On a compressor, the motor's capacitor and circuit breaker are mounted on a flat steel plate and need an enclosure. Positions are from its middle, in the plane of the plate.

- Capacitor: 45 mm across, 80 mm long, with 10 mm terminals on one end. It is held by 6 mm foam pads against the plate and against one end wall.
- Breaker: body 26 mm long with 10 mm terminals behind. It mounts in a wall by an M10 neck 9 mm long, with its reset button outside.
- The push-on connectors of both need room to be fitted and wired.
- One lead enters through an M12 cable gland, whose lock nut is 17 mm across flats.
- The plate has M4 nuts at (-84, 14) and (84, -14) mm.
- Mains voltage is inside, so the material must not feed a fire.
- 20,000 a year.

Flame-retardant ABS (V0), injection-moulded with 2 mm walls, insulates and gives the whole box in one shot.

Capacitor and breaker lie in line. Breaker body, a 40 mm wiring space, capacitor, squeezed foam and end walls add up to a box 155 mm long. Of the 40 mm, the two sets of terminals take 20. The roof is an arch of 24 mm inside radius that follows the round capacitor, so the box is only 52 mm wide at its arch and 51 mm high. A rib 8 mm deep hangs from the roof and stops the capacitor from sliding toward the terminals.

The breaker's 10.2 mm hole is in the end wall. The gland's 12.2 mm hole is in the side, opposite the wiring space and 11 mm above the plate, so its lock nut clears the plate. Slides in the mould form both. Two ears at opposite corners have 4.8 mm holes for the M4 screws. The end walls have 1 degree of draft.

The model, in CadQuery:

```python
"""Cover."""

import math

import cadquery as cq

GLAND = (12, 1.5)
COVER_L = 155
COVER_W = 52
COVER_T = 2
COVER_EARS = [(-84, 14), (84, -14)]
COVER_D = 51
COVER_GLAND = (-29, 11)
CAPACITOR_X = -9


def cover_body(inset=0):
    r = COVER_W / 2 - inset
    axis_z = COVER_D - COVER_W / 2
    arc_y = r * math.cos(math.radians(1))
    arc_z = axis_z + r * math.sin(math.radians(1))
    ends = (
        cq.Workplane("XY")
        .rect(COVER_L - 2 * inset, 2 * COVER_W)
        .extrude(COVER_D + 1, taper=1)
    )
    return (
        cq.Workplane("YZ")
        .moveTo(arc_y, arc_z)
        .threePointArc((0, axis_z + r), (-arc_y, arc_z))
        .lineTo(-r - 0.5, 0)
        .lineTo(r + 0.5, 0)
        .close()
        .extrude(COVER_L / 2, both=True)
        .intersect(ends)
    )


def cover_room():
    x = CAPACITOR_X - 1.5
    top = 1.4 / 2
    tip = top - 10 * math.tan(math.radians(1))
    # a rib that stops the capacitor
    rib = (
        cq.Workplane("XZ")
        .polyline([
            (x - top, COVER_D),
            (x - tip, COVER_D - 10),
            (x + tip, COVER_D - 10),
            (x + top, COVER_D),
        ])
        .close()
        .extrude(COVER_W / 2, both=True)
    )
    return cover_body(COVER_T).cut(rib)


ears = (
    cq.Workplane("XY")
    .pushPoints([(x * 0.94, y) for x, y in COVER_EARS])
    .rect(20, 12)
    .extrude(2.5)
    .edges("|Z")
    .fillet(5.9)
)
ear_holes = cq.Workplane("XY").pushPoints(COVER_EARS).circle(4.8 / 2).extrude(2.5)
end_hole = (
    cq.Workplane("YZ", origin=(-COVER_L, 0, 0))
    .center(0, COVER_D / 2)
    .circle(10.2 / 2)
    .extrude(COVER_L / 2 + 4)
)
gland_hole = (
    cq.Workplane("XZ", origin=(0, -20, 0))
    .center(*COVER_GLAND)
    .circle((GLAND[0] + 0.2) / 2)
    .extrude(COVER_W - 20)
)

cover = (
    cover_body()
    .union(ears)
    .cut(cover_room())
    .cut(ear_holes)
    .cut(end_hole)
    .cut(gland_hole)
)

result = cover
```
